In a robot arm's joint, cables pass along the axis, and the output's angle must be read at the far end. One tube does both; it turns with the output, up to 270° each way, inside a motor shaft that spins at 3,000 rpm.

From the output's joint face:
- The output flange has a 21.00 mm hole from −2 to +2 mm, which must hold the tube for good.
- The motor shaft's bore is 24 mm.
- A plain bush of 22.08 mm bore steadies the tube from 112 to 117 mm.
- An encoder ring of 21.00 mm bore, 5 mm long, sits from 119.6 mm and is held by a set screw.

A plug of 7.4 × 12.7 mm has to pass through, and later a 6 mm harness lies there with two thin signal lines. The load is only cable twist. Ninety a year.

The plug is √(7.4² + 12.7²) = 14.7 mm across its corners, and the motor shaft leaves 24 mm outside. Stainless tube of 22 mm with a 19 mm bore fits between: it passes the plug easily and keeps 1 mm clear of the spinning shaft all round. Drawn 22 mm tube can be 0.1 mm over or under size, too much for the bush's 22.08 mm bore, so the part is turned along its whole outside from 25 × 3 mm tube; the 19 mm bore stays as drawn.

The lower end is 21.04 mm, a press fit of 0.04 in the flange, and a shoulder at 2 mm stops it at the right depth. The upper end is 20.96 mm over 5 mm, so the encoder ring slides on, rests on its own shoulder and is then clamped by its screw. About 1 mm of wall remains at both ends, enough for cable twist.

The full 22 mm runs through the bush with 0.08 mm of play, which keeps the long free end true to the read head. The ends of the bore are chamfered so that they do not cut the cables. Total length is 126.6 mm.

The part in build123d (millimetres):

```python
"""Large hollow shaft."""

from functools import cache
from types import SimpleNamespace as Sizes
from build123d import *

BIG = Sizes(r=57, seat=50, hollow=43.5, deep=12, m=4, count=8, screw="Sunk screw M4x12")
SLIM = Sizes(r=41, seat=36, hollow=30, deep=9, m=3, count=6, screw="Sunk screw M3x10")
LARGE = Sizes(
    name="Large", coupling=BIG, r_nose=59, r=62, top=160, branch_z=73, reach=77, blend=8, rim_z=110, cap_z=121, cap_edge=7,
    posts=(45, 135, 225, 315), post_r=51, post=30, cap_screw=16,
    # everything inside the housing
    nose=4, room=56.5, gear_r=55, gear_z=8, gear_top=42, seat_z=46, m=4, bolts=12, bolt_r=51, bolt=40, out_bolts=16, out_r=43, out_bolt_r=38.5, out_bolt=20,
    flex_r=31, cam_z=(14, 26), cam_bearing=(22.6, 9), key=Sizes(w=3, length=10, shaft=1.8, hub=1.4), bearing=(35, 47, 7),
    stator=(45, 27.5, 49, 77), rotor_r=16, ledge=80, bore=12, tube=(11, 9.5),
    plate=3, ratchet=(15, 29.5, 37), pin=(33, 5), solenoid=(180, 20, 20), disc_r=22, plugs=(152, 0, 275, 208), ways=(-25, 27, 247), harness=6, lead=4, lead_way=5, rise_r=42, notch=5.5,
    lining_r=21, flat=1, spring=(8, 4), pull=2,
    watts=500, amps=13, rated=67, peak=157, speed=180, gear="size 25", grams=dict(fixed=620, out=640, cam=170, stator=620, rotor=200, bearing=30, solenoid=45, pin=5))
SMALL = Sizes(
    name="Small", coupling=SLIM, r_nose=43.5, r=45.5, top=120, branch_z=51, reach=55, blend=5, rim_z=81, cap_z=89, cap_edge=6,
    posts=(60, 180, 300), post_r=36, post=25, cap_screw=8,
    # everything inside the housing
    nose=3, room=41, gear_r=40, gear_z=7, gear_top=33, seat_z=36, m=3, bolts=12, bolt_r=37, bolt=30, out_bolts=12, out_r=31, out_bolt_r=26.5, out_bolt=16,
    flex_r=21.5, cam_z=(11, 20), cam_bearing=(15.15, 6.2), key=Sizes(w=2, length=8, shaft=1.2, hub=1), bearing=(25, 37, 7),
    stator=(32, 20, 39, 55), rotor_r=11.5, ledge=58, bore=9.5, tube=(9, 7.5),
    plate=2.5, ratchet=(11, 21, 27), pin=(24, 4), solenoid=(120, 14, 16), disc_r=16, plugs=(152, 0, 268, 206), ways=(-27, 33, 233), harness=4.5, lead=3, lead_way=5.8, rise_r=30, notch=4.5,
    lining_r=15, flat=0.7, spring=(6, 3), pull=1,
    watts=150, amps=4, rated=24, peak=54, speed=225, gear="size 17", grams=dict(fixed=250, out=250, cam=60, stator=210, rotor=75, bearing=22, solenoid=22, pin=2.5))
PACK = Sizes(plate=1.2, lining=1, friction=0.35, ground=0.1, play=0.025, nut=5, pitch=0.75, lock=200)
FLANGE_FLOOR = -2
BOARD = 1.6
READ_HEAD = (4, 8, 4)
POWER_PLUG, FINE_PLUG = (9.6, 13.8, 24), (7.8, 8.5, 16)  # Mini-Fit Jr. and Nano-Fit, for motors and tool: neither mates with the bus's Micro-Fit
LARGE.motor_plug, SMALL.motor_plug = Sizes(piece="Large motor plug", size=POWER_PLUG, r=43), Sizes(piece="Motor plug", size=FINE_PLUG, r=29)
for j in (LARGE, SMALL):
    j.bearing_z = (j.gear_z - 5, j.seat_z - 1 - j.bearing[2])
    j.ring_z = j.gear_z + j.m + 1
    j.ratchet_z = j.ledge + j.plate + 1
    j.stroke = j.plate + 2.5
    j.board_z = j.ledge + j.plate + j.post
    j.board_r = j.post_r + 4
    j.disc_z = (j.board_z - READ_HEAD[2] - 6, j.board_z + BOARD + READ_HEAD[2] + 1)
    j.cap_seat = j.board_z + BOARD + j.post
    j.lead_r = j.stator[0] - 2
    j.face_z = (j.ratchet_z + PACK.ground, j.ratchet_z + j.plate - PACK.ground)
    j.lining_z = (j.face_z[0] - PACK.lining, j.face_z[1])
    j.press_z = (j.lining_z[0] - PACK.plate, j.lining_z[1] + PACK.lining)
    j.nut_z = j.press_z[1] + PACK.plate + j.spring[1]
    j.key.z = sum(j.cam_z) / 2 - 0.5
    j.plug_r = (j.pin[0] + 4, j.lead_r - 2, j.motor_plug.r, j.lead_r)


def contour(*points, plane=Plane.XZ):
    """A closed outline; a third number at a corner chamfers it."""
    corners = []
    for before, p, after in zip(points[-1:] + points[:-1], points, points[1:] + points[:1]):
        here = Vector(*p[:2])
        corners += [here + (Vector(*q[:2]) - here).normalized() * p[2] for q in (before, after)] if len(p) > 2 else [here]
    return plane * Face(Wire.make_polygon(corners))


def turn(face, at=Pos(), mode=Mode.ADD):
    """Revolves a section about the z of a frame."""
    revolve(at * face, Axis.Z.located(at), mode=mode)


def named(maker, *args):
    return cache(lambda: maker(*args))


def hollow_shaft_section(j):
    r, bore = j.tube
    top = j.disc_z[1] + 5
    return contour((bore, FLANGE_FLOOR, 0.3), (r - 0.48, FLANGE_FLOOR, 0.3), (r - 0.48, j.bearing_z[0] - 1), (r, j.bearing_z[0] - 1), (r, j.disc_z[1]),
                   (r - 0.52, j.disc_z[1]), (r - 0.52, top, 0.3), (bore, top, 0.3))


def hollow_shaft(j):
    """Carries the cables, and the output's angle back to the absolute encoder."""
    with BuildPart() as piece:
        turn(hollow_shaft_section(j))
    return piece.part


make_large_hollow_shaft = named(hollow_shaft, LARGE)

result = make_large_hollow_shaft()
```
